When a crane runs into its end stop, a 100 mm rubber buffer pushes on the end of the wheel block with 40 kN, and this part, set inside the end of the block's hollow body, has to take it. Measured from the body's rail face and its centreline, the buffer's M12 stud is at 190 mm on centre, and a 9.5 mm cover plate is held by M10 screws at 158 and 260 mm, 75 mm either side. The body is 184 mm wide inside with its rear wall at 295.3 mm and a 10.5 mm radius in its inside corners, props stand under the part from 172 to 235 mm with their inner faces 76.2 mm off centre, and the wheel needs everything nearer than 130 mm left open when it is taken out; 400 a year.

The buffer bends the plate between the props, 152 mm apart. As a plain strip it sees 40/8 × (2 × 152 - 100) = 1.02 kNm. In 12.7 mm plate, less the stud hole, that is roughly 270 N/mm², before counting the help of the cover plate and welded edges. S355 stands that, and the thickness gives the M10 and M12 threads more than one diameter of hold without nuts inside the body.

The plate is laser cut to 152.3 × 181.2 mm. It starts at 143 mm, clear of the wheel's way out, and meets the rear wall. A 1.5 mm gap at each side takes up the rolled body's tolerance and is closed by the weld. The rear corners have a 20 mm radius, to clear the body's rounded inside. The five holes are drilled and tapped after welding, so that heat doesn't move them.

CAD program (OpenSCAD, mm):

```openscad
// Diaphragm.

$fn = 96;

BOX_D = 304.8;
BOX_W = 203.2;
WALL = 9.525;
BOX_R = 20;

// 1/2 in plate; the gap takes the section's tolerance
DIAPHRAGM_T = 12.7;
DIAPHRAGM_X = 143;
WELD_GAP = 1.5;

BUFFER_X = 190;
SWEEP_X = 158;
SWEEP_PITCH_X = 102;
SWEEP_PITCH_Y = 150;
SCREW_D = 10;
STUD_D = 12;

plate_l = BOX_D - WALL - DIAPHRAGM_X;
plate_w = BOX_W - 2 * (WALL + WELD_GAP);

module sweep_holes() {
    for (i = [0, 1], j = [-1, 1])
        translate([SWEEP_X + i * SWEEP_PITCH_X, j * SWEEP_PITCH_Y / 2])
            circle(d = SCREW_D);
}

// plate outline, rounded at the two far corners
module outline() {
    translate([DIAPHRAGM_X, 0])
        hull() {
            translate([0, -plate_w / 2])
                square([plate_l - BOX_R, plate_w]);
            for (j = [-1, 1])
                translate([plate_l - BOX_R, j * (plate_w / 2 - BOX_R)])
                    circle(r = BOX_R);
        }
}

linear_extrude(height = DIAPHRAGM_T)
    difference() {
        outline();
        sweep_holes();
        translate([BUFFER_X, 0])  // tapped for the buffer's stud
            circle(d = STUD_D);
    }
```
